Design the rod that ties a door lock to a switch's main shaft, so that the lock follows the contacts. With the main shaft as datum and the switch closed, one 7.8 mm pin lies 19.2 mm forward and 59.0 mm below it, the other 618.2 mm forward and 187.6 mm below. As the switch opens, both pins swing to the rear: the near one 60° round the main shaft and the far one 70° round the lock's shaft, 605.8 mm forward and 134 mm below the datum. In the rod's plane a 50 mm collar sits on the main shaft and a 24 mm hub on the lock's. The rod pushes and pulls with up to 200 N. It is sheltered inside an outdoor cabinet; 300 a year.

The pins lie 599.0 mm apart along and 128.6 mm in height, so their distance is 612.7 mm. A straight bar of that length is the lightest answer, if it misses both hubs. At 20 mm wide it passes the 24 mm hub with about 28 mm to spare when the switch is closed, and the 50 mm collar with about 18 mm when it is open. No crank in the bar is needed.

When it pushes, buckling sideways is the case to check. With a thickness of 6.35 mm the critical load is π² x 210,000 x 427 / 612.7² = 2.4 kN, twelve times the load.

I laser-cut it from mild steel with round ends and zinc-plate it. Both 8 mm holes are cut in the same setting, which keeps their distance true, and the lock's timing depends on that. Each has 6 mm of metal at its sides.

The part in OpenSCAD (millimetres):

```openscad
// Lock link. It lies flat, with the origin in its hole for the main shaft's pin and X toward the lock's pin.

$fn = 96;

SHEET = 3.04;
PLATE = 4.76;
BAR = 6.35;
LINK_PIN = 8;
SEAM_Y = 914;
SHIM_T = 4;
MID_FACE = SEAM_Y - SHIM_T / 2 - SHEET - SHIM_T;
INNER_Y = 1650;
RAIL_Y = MID_FACE - PLATE;
FRAME_DEEP = 144;
FRAME_Y = RAIL_Y + FRAME_DEEP;
HINGE_Z = 1450;
SHAFT_BACK = 64;
SHAFT_UP = 60;
SHAFT_AT = [FRAME_Y - SHAFT_BACK, HINGE_Z + SHAFT_UP];
HANDLE_Y = INNER_Y - 64;
LOCK_AT = [HANDLE_Y, 1376];
LOCK_ARM_R = 62;
LOCK_ARM_ANGLE = -72;
LOCK_LEVER_R = 55;
LOCK_LEVER_ANGLE = -77;
LOCK_LINK_W = 20;
eps = 0.01;

function polar(r, angle) = [r * cos(angle), r * sin(angle)];

LOCK_ARM_PIN = SHAFT_AT + polar(LOCK_ARM_R, LOCK_ARM_ANGLE);
LOCK_LEVER_PIN = LOCK_AT + polar(LOCK_LEVER_R, LOCK_LEVER_ANGLE);
LOCK_LINK_L = norm(LOCK_LEVER_PIN - LOCK_ARM_PIN);

module discs(d, points) {
    for (p = points)
        translate(p) circle(d = d);
}

// A bar with round ends about the points a and b.
module link(a, b, width) {
    hull() discs(width, [a, b]);
}

ends = [[0, 0], [LOCK_LINK_L, 0]];

difference() {
    linear_extrude(BAR) link(ends[0], ends[1], LOCK_LINK_W);
    translate([0, 0, -eps])
        linear_extrude(BAR + 2 * eps) discs(LINK_PIN, ends);
}
```
